The lower deck of a drone's inner frame ties six arm blocks together and carries the flight controller. Positions are from the aircraft's centre, x aft.

1. Arm blocks stand on it at radius 106 mm (at ±90°) and 150 mm (30° either side of x, front and rear). Each has two M3 screws 32 mm apart across the arm.
2. At peak thrust each block pulls outward in the deck's plane with up to 1.1 kN.
3. Below it are leg saddles at (±114.6, ±44) with M4 screws 7 mm fore and aft, and M4 pillars at (±22, ±88). A 3 mm hole in the middle of each saddle's top takes adhesive and, on the left (-y), a spring pin; both go in from above, through the deck.
4. A circuit board 74 mm wide, from x = -64 to 165, must lift out upward. Plugs on its long edges reach y = ±52 around x = -40 to 40 and are mated by hand.
5. Arm leads rise through 25 mm grommets at (0, ±80) and (±80, ±82).
6. Two 20 mm straps at x = ±46 hold packs 138 mm wide in all.
7. The flight controller, 38 x 62 mm, sits at x = -126.
8. It passes a 306 x 235 mm opening. 300 a year.

The main load lies in the plane, so flat 6061-T6 sheet, 2 mm thick, does the work. Every feature is a through cut, so one laser program makes the whole part with no tooling; it is then anodised.

The outline follows the outer corners of the six blocks, 297 x 232 mm. The window is 77 mm wide, which leaves 1.5 mm on each side of the circuit board, and widens to 124 mm between x = -58 and 58 to give fingers room at the plugs. Because the circuit board reaches past the rear edge, the window is open there. That weakens the deck, so whatever is screwed across at the rear saddles must tie it shut.

In front of x = -80 the sheet stays whole for the flight controller. Slots of 22 x 3 mm beside the packs take the straps. Corners have 5 mm radii.

The part in CadQuery (millimetres):

```python
"""Centre board."""

import math
import cadquery as cq

AZIMUTHS = [150 + 60 * k for k in range(6)]  # motors 1 to 6, from front right over the left side
M3_CLEAR = 3.4
M4_CLEAR = 4.5
PILLAR_X = 22
PILLAR_Y = 88
BOARD_T = 2
BLOCK_W = 40
BLOCK_L = 20
BLOCK_SCREW = 16
SIDE_BLOCK_R, CORNER_BLOCK_R = 106, 150
SADDLE_Y = 44
SADDLE_TOP_X = 7
BATTERY = (200, 69, 88)
BATTERY_Y = BATTERY[1] / 2
STRAP_X, STRAP_W, STRAP_T = 46, 20, 1.2
SIDE_WAY, CORNER_WAY = (0, 80), (80, 82)  # grommets that pass the arms' leads with their plugs on
BOARD_WINDOW = [(-80, 38.5), (-58, 38.5), (-58, 62), (58, 62), (58, 38.5), (160, 38.5)]  # half outline; the arms' plugs are reached, and the distribution board lifts out, through it
LEG_LEAN = 5
LEG_TOE_IN = 6
LEG_FOOT = 42
LEG_BOW = (328, 66)
LEG_KNEE = (132, 18)
TEE_X = 143


def sin(degrees):
    return math.sin(math.radians(degrees))


def cos(degrees):
    return math.cos(math.radians(degrees))


def four(x, y):
    return [(x, y), (-x, y), (-x, -y), (x, -y)]


def both_sides(half):
    """A whole outline from its half on +y."""
    return [*half, *((x, -y) for x, y in reversed(half))]


def four_quarters(quarter):
    """A whole outline from its quarter between +x and +y."""
    return both_sides([*quarter, *((-x, y) for x, y in reversed(quarter))])


def is_side(azimuth):
    return azimuth % 180 == 90


def block_radius(azimuth):
    return SIDE_BLOCK_R if is_side(azimuth) else CORNER_BLOCK_R


def on_arm(azimuth, radius, across=0):
    return (radius * cos(azimuth) - across * sin(azimuth), radius * sin(azimuth) + across * cos(azimuth))


LEG_RISE = LEG_FOOT * cos(LEG_TOE_IN) + LEG_BOW[0] * (sin(LEG_TOE_IN + LEG_BOW[1]) - sin(LEG_TOE_IN)) + LEG_KNEE[0] * (1 - cos(LEG_KNEE[1]))
CROSS_X = TEE_X - LEG_RISE * sin(LEG_LEAN)
BLOCK_SCREWS = [on_arm(az, block_radius(az), side * BLOCK_SCREW) for az in AZIMUTHS for side in (-1, 1)]
BLOCK_CORNERS = [on_arm(30, CORNER_BLOCK_R + BLOCK_L / 2, -BLOCK_W / 2), on_arm(30, CORNER_BLOCK_R + BLOCK_L / 2, BLOCK_W / 2), (BLOCK_W / 2 + 2, SIDE_BLOCK_R + BLOCK_L / 2)]
SADDLE_SCREWS, TIE_SCREWS = ([(end * (CROSS_X + SADDLE_TOP_X), y) for y in (-SADDLE_Y, SADDLE_Y)] for end in (-1, 1))
TRAY_SCREWS = [*four(CROSS_X - SADDLE_TOP_X, SADDLE_Y), *TIE_SCREWS]
SADDLES = four(CROSS_X, SADDLE_Y)
CABLE_WAYS = [SIDE_WAY, (SIDE_WAY[0], -SIDE_WAY[1]), *four(*CORNER_WAY)]
STRAP_Y = BATTERY_Y + BATTERY[1] / 2
BOARD_GROMMET_HOLE = 25  # hole in the panel

window = cq.Workplane("XY").polyline(both_sides(BOARD_WINDOW)).close().extrude(BOARD_T)
board = (
    cq.Workplane("XY")
    .polyline(four_quarters(BLOCK_CORNERS))
    .close()
    .extrude(BOARD_T)
    .cut(window)
    .edges("|Z")
    .fillet(5)
    .faces(">Z")
    .workplane(origin=(0, 0, 0))
    .pushPoints(four(STRAP_X, STRAP_Y + STRAP_T / 2))
    .slot2D(STRAP_W + 2, 3)
    .cutThruAll()
)
for spots, diameter in ((BLOCK_SCREWS + SADDLES, M3_CLEAR), (SADDLE_SCREWS + TRAY_SCREWS + four(PILLAR_X, PILLAR_Y), M4_CLEAR), (CABLE_WAYS, BOARD_GROMMET_HOLE)):
    board = board.faces(">Z").workplane(origin=(0, 0, 0)).pushPoints(spots).hole(diameter)

result = board
```
